The telescopic shaft that turns a delta robot's tool begins at a universal joint. This part carries the torque from the joint into a flanged ferrule that holds the shaft's tube. Datum: the joint yoke's end face.

- Yoke: Ø32 outside, with a slit clamp hub bored Ø14 right through to its open fork, 22 mm in, and a keyway. The key is 5 × 5 × 16 mm with round ends, centred 10 mm inside.
- Ferrule: Ø48 flange, 6 mm thick, with a centring nose Ø33.96 × 1.8 mm. M3 × 12 screws pass through it at six places on Ø40, and a 3 mm dowel sits midway between two of them.
- Torque: the drive gives the joint 22 Nm, 60 Nm peak, reversing. The joint bends up to 39°, and then passes on as much as 1/cos 39° = 1.29 times that in each turn: 28 Nm, 77 Nm peak.
- A sliding shaft pumps air in the tube, which must escape through this end.
- Build 40 a year; the ferrule comes off for service.

The Ø14 bore fixes the narrowest place, so it also chooses the steel. With a 5 mm breather through it, the stub sees 77,000/530 = 145 MPa of shear at peak torque, and the keyseat may double that locally. The key presses on its seat with 77/0.007 = 11 kN over 11 × 3 mm, or 333 MPa. Quenched and tempered 42CrMo4 takes both.

The stub is 19.5 mm long and ends 2.5 mm short of the fork, where the air gets out; the flange seats on the yoke's face. The flange is Ø48 and 8 mm thick. A Ø34 recess, 2 mm deep, centres the ferrule. Six M3 threads run through outside the yoke, and the screws engage 6 mm, two diameters. The dowel is pressed into its own hole and gives the ferrule one position.

The flange face, recess and breather are turned first, then the stub; the keyseat is milled and the holes are drilled in a jig.

The model, in build123d:

```python
"""Tube plug."""

import math
from build123d import *

LEAD = 0.5  # lead-in chamfer
SLIP = 0.04  # off the shaft of a pilot
DOWEL_PRESS = 0.02  # off the reamer of the hole that keeps a dowel
YOKE_KEY = dict(shaft=14, width=5, length=16, seat=3)
YOKE_L = 40
YOKE_BORE = YOKE_KEY["shaft"]
YOKE_SOCKET = 20
YOKE_KEY_Z = 30
TELE_FROM = 48
FERRULE_D = 34
FERRULE_NOSE = 2
PLUG_D = 48
PLUG_PCD = 40
PLUG_SCREWS = 6
PLUG_PIN = 3
BREATHER = 5  # the air that the shaft pumps
UP = (Align.CENTER, Align.CENTER, Align.MIN)
DOWN = (Align.CENTER, Align.CENTER, Align.MAX)


def polar(r, degrees):
    return r * math.cos(math.radians(degrees)), r * math.sin(math.radians(degrees))


def circle_of(pcd, count, start=0.0):
    return [polar(pcd / 2, start + 360 * k / count) for k in range(count)]


def on_top(points, z):
    return [Pos(x, y, z) for x, y in points]


def drilled(places, d, depth):
    with Locations(*places):
        Cylinder(d / 2, depth, align=DOWN, mode=Mode.SUBTRACT)


def disc(d, z0, z1, mode=Mode.ADD):
    with Locations((0, 0, z0)):
        Cylinder(d / 2, z1 - z0, align=UP, mode=mode)


def half_section(points):
    """A closed (radius, z) outline to revolve; a third number is the radius of the arc that ends there."""
    with BuildSketch(Plane.XZ) as sketch:
        with BuildLine():
            for a, b in zip(points, [*points[1:], points[0]]):
                RadiusArc(a[:2], b[:2], b[2]) if len(b) > 2 else Line(a[:2], b[:2])
        make_face()
    return sketch.sketch


def solid_section(outside):
    return half_section([(0, outside[0][1]), *outside, (0, outside[-1][1])])


def parallel_key(key, mode=Mode.ADD):
    """On the -x side of its upright shaft, about z = 0."""
    with BuildSketch(Plane.YZ.offset(key["seat"] - key["shaft"] / 2)) as outline:
        SlotOverall(key["length"], key["width"], rotation=90)
    return extrude(outline.sketch, -key["width"], mode=mode)


def keyseat(key, place):
    add(place * parallel_key(key, Mode.PRIVATE), mode=Mode.SUBTRACT)


STUB_R, STUB_Z = (YOKE_BORE - SLIP / 2) / 2, YOKE_L - YOKE_SOCKET
STUB = [(STUB_R - LEAD, STUB_Z + 0.5), (STUB_R, STUB_Z + 0.5 + LEAD), (STUB_R, YOKE_L)]  # the end that goes into a yoke, z from the joint's centre
YOKE_KEY_AT = Pos(0, 0, YOKE_KEY_Z) * Rot(0, 0, -90)
PLUG_FLOOR = TELE_FROM - FERRULE_NOSE
PLUG_HOLES, PLUG_DOWEL = circle_of(PLUG_PCD, PLUG_SCREWS), polar(PLUG_PCD / 2, 180 / PLUG_SCREWS)
PLUG_OUTSIDE = [*STUB, (PLUG_D / 2 - LEAD, YOKE_L), (PLUG_D / 2, YOKE_L + LEAD), (PLUG_D / 2, TELE_FROM)]

with BuildPart() as plug:
    revolve(solid_section(PLUG_OUTSIDE), Axis.Z)
    disc(FERRULE_D, PLUG_FLOOR, TELE_FROM, Mode.SUBTRACT)
    disc(BREATHER, STUB_Z, TELE_FROM, Mode.SUBTRACT)
    drilled(on_top(PLUG_HOLES, TELE_FROM), 3, TELE_FROM - YOKE_L)
    drilled(on_top([PLUG_DOWEL], TELE_FROM), PLUG_PIN - DOWEL_PRESS, TELE_FROM - YOKE_L)
    keyseat(YOKE_KEY, YOKE_KEY_AT)

result = plug.part
```
